Design the ring that stops a 3/8 in tube from being pulled out of a compression joint. The tube is annealed stainless, 9.525 mm OD (9.655 at most) and up to 90 HRB, and must hold against 2.5 kN. With the rear face of the sealing ring as datum, that ring has a conical recess 11.3 mm across at the face, closing to 9.7 mm at 40° to the axis.

On the other side is the nut: a 13.1 mm bore whose shoulder starts 2.49 mm behind the datum and slopes at 15° to the end face, up to a 9.9 mm tube hole. As the nut turns against this part with up to 24 kN, the space between recess and shoulder shrinks by roughly 0.8 to 1.3 mm, and the part has to give by that much and grip. Service is at -200 to +200 °C; 40,000 are needed yearly.

To bite, the ring must be far harder than the tube; to take up the stroke, it must yield in a chosen place. I use spring-temper 304 bar, 900 MPa and 35 HRC. Heat treatment cannot harden 304, and 17-4PH would turn brittle in the cold.

The barrel is the place that yields. Its wall grows from 0.35 mm at the 10.4 mm tip to 0.5 mm at the root, where 16 mm² gives way at about 14 kN, well below the nut's 24 kN. The recess catches the tip's outer corner, so the barrel bows out and its inner edge turns into the tube.

A 12.7 mm flange centres the ring in the nut within 0.2 mm, and its back matches the 15° shoulder. The 9.7 mm bore opens to 10.3 mm at the back, the tube hole plus that play, so the tube cannot catch. After turning, the ring is reversed to remove the parting burr. It is not tumbled, which keeps the edge sharp.

The model, in CadQuery:

```python
"""Back ferrule. Z runs from its tip towards the nut; the sealing ring's rear face, the brief's datum, is at z = 0.54 when the tip touches the recess."""

from math import radians, tan
import cadquery as cq

SOCKET_D = 9.7  # takes 3/8 in OD tube to ASTM A269
DRIVE_ANGLE = 15  # shoulder that pushes the back ferrule
FERRULE_BORE = SOCKET_D  # passes the largest 3/8 in tube of ASTM A269 (+0.13)
BACK_D, BACK_L = 12.7, 3.4  # the nut's chamber centres it
TIP_D = 10.4  # the recess bears on this corner only, right over the biting edge
BARREL_D, BARREL_L, BARREL_R = 10.7, 2.3, 0.2  # bows out on make-up and so turns the edge into the tube
LEAD_D, LEAD_L = 10.3, 0.8  # leads the tube in when the back ferrule lies off centre


def rise(d0, d1, angle):
    """Length of a cone from diameter d0 to d1 whose side lies at angle to the end face."""
    return (d1 - d0) / 2 * tan(radians(angle))


DRIVE_L = rise(LEAD_D, BACK_D, DRIVE_ANGLE)


def half_section(*corners):
    """Sketches the outline to revolve, from (diameter, station) pairs."""
    points = [(d / 2, z) for d, z in corners]
    return cq.Sketch().polygon(points + points[:1])


section = (
    half_section(
        (FERRULE_BORE, 0), (TIP_D, 0), (BARREL_D, BARREL_L),  # biting edge and barrel
        (BACK_D, BARREL_L), (BACK_D, BACK_L - DRIVE_L),  # flange
        (LEAD_D, BACK_L), (FERRULE_BORE, BACK_L - LEAD_L))  # lead-in
    .vertices(cq.selectors.NearestToPointSelector((BARREL_D / 2, BARREL_L, 0)))
    .fillet(BARREL_R)
    .reset()
)

ferrule = cq.Workplane("XZ").placeSketch(section).revolve(360, (0, 0, 0), (0, 1, 0))

result = ferrule
```
